This lid closes the belt side of a robot arm's shoulder casting, against dust and light rain.

- Datum: the joint's axis, on the casting's flat face; x forward, z up.
- The face's outline wraps three circles: radius 66 at (0, 0), and radius 26 at (-40, -127) and (18, -127). Its rim is 7 mm wide.
- M3 threads: (±54.1, 31.3), (-61.1, -134.7) and (37.5, -138.3).
- A foam gasket, 1.5 mm thick, lies on the rim from 1 to 7 mm inside the outline. It wants squeezing by a third.
- Turning parts rise 21.5 mm within 21 mm of the axis, and 20 mm within 21 mm of (-26, -111). A belt 18.2 mm high joins them.
- A clip for a 25 mm conduit is screwed on outside with an M4 screw and nut.
- Three a year.

Three lids a year can't pay for a mould, so this one is sintered in PA12, which is tough and needs no draft.

The shell has a 2.5 mm wall and is 28.5 mm high. That leaves 26 mm inside, 4.5 mm above the highest screw heads. The sides draw in as a dome, and the top stays flat for the conduit's clip. Its 4.5 mm hole is at (-8, -72), between the belt's two strands, where the screw's end can't touch them.

The foot is a ring 7 mm wide and 4 mm thick, like the casting's rim. A recess 1 mm deep takes the gasket. The 1 mm lip outside it meets the metal when the foam is squeezed from 1.5 to 1 mm, so the screws can't crush it further. Each screw sits in a sunk seat, with 3 mm of nylon under its head.

CAD program (CadQuery, mm):

```python
"""Column belt cover, drawn lying on its foot: x is the brief's x, y is the brief's z, and z points out from the casting's face."""

import math
import cadquery as cq


def swung(point, angle, at=(0, 0)):
    c, s = math.cos(math.radians(angle)), math.sin(math.radians(angle))
    return (at[0] + point[0] * c - point[1] * s, at[1] + point[0] * s + point[1] * c)


def bearing_to(a, b):
    return math.degrees(math.atan2(b[1] - a[1], b[0] - a[0]))


CLEAR = {3: 3.4, 4: 4.5}
RIM = 7
COVER_WALL = 2.5
COVER_FOOT = 4
COLUMN_SIDE = [(0, 0, 66), (-40, -127, 26), (18, -127, 26)]
COLUMN_COVER_SCREWS = [swung((62.5, 0), a) for a in (30, 150)] + [swung((22.5, 0), 200, COLUMN_SIDE[1]), swung((22.5, 0), -30, COLUMN_SIDE[2])]
BIG_DOME = [(0, 0), (10, 2), (19, 6), (25.5, 12.5), (28.5, 22)]  # height, and how far the outline draws in
GASKET_ROOM = 1
GASKET_LIP = 1
COVER_TIES = [(-8, -72)]


def rod(d, z0, z1, spots):
    return cq.Workplane("XY", origin=(0, 0, z0)).pushPoints(spots).circle(d / 2).extrude(z1 - z0)


def hull(circles, inset=0, level=0):
    """The outline round circles (x, y, radius) that are listed anticlockwise."""
    circles = [(x, y, r - inset) for x, y, r in circles]
    pairs = list(zip(circles, circles[1:] + circles[:1]))
    normals = [bearing_to(a, b) - math.degrees(math.acos((a[2] - b[2]) / math.dist(a[:2], b[:2]))) for a, b in pairs]
    first = circles[0]
    outline = cq.Workplane("XY", origin=(0, 0, level)).moveTo(*swung((first[2], 0), normals[0], first))
    for (a, b), n, m in zip(pairs, normals, normals[1:] + normals[:1]):
        start, middle, end = (swung((b[2], 0), n + (m - n) % 360 * f, b) for f in (0, 0.5, 1))
        outline = outline.lineTo(*start).threePointArc(middle, end)
    return outline.close()


def flowing(circles, rows):
    """A smooth solid through outlines: each row is a level and an inset."""
    return cq.Workplane(obj=cq.Solid.makeLoft([hull(circles, inset, level).val() for level, inset in rows]))


top = BIG_DOME[-1][0]

# A domed shell on a foot ring, with a sunk seat for each screw
room_rows = [
    (min(h, top - COVER_WALL) - 0.4 * COVER_WALL * (0 < k < 4) * k / 3, inset + COVER_WALL)
    for k, (h, inset) in enumerate(BIG_DOME)
]
room = (
    flowing(COLUMN_SIDE, room_rows)
    .cut(cq.Workplane("XY", origin=(0, 0, -1)).rect(400, 900).extrude(COVER_FOOT + 1))
    .union(hull(COLUMN_SIDE, RIM, -1).extrude(COVER_FOOT + 1))
    .cut(rod(11, -1, top, COLUMN_COVER_SCREWS))
)

cover = (
    flowing(COLUMN_SIDE, BIG_DOME)
    .cut(room)
    .cut(rod(CLEAR[3], 0, COVER_FOOT, COLUMN_COVER_SCREWS))
    .cut(rod(7.6, COVER_FOOT, top, COLUMN_COVER_SCREWS))
    .cut(hull(COLUMN_SIDE, GASKET_LIP).extrude(GASKET_ROOM))
    .cut(rod(CLEAR[4], 0, top, COVER_TIES))
)

result = cover
```
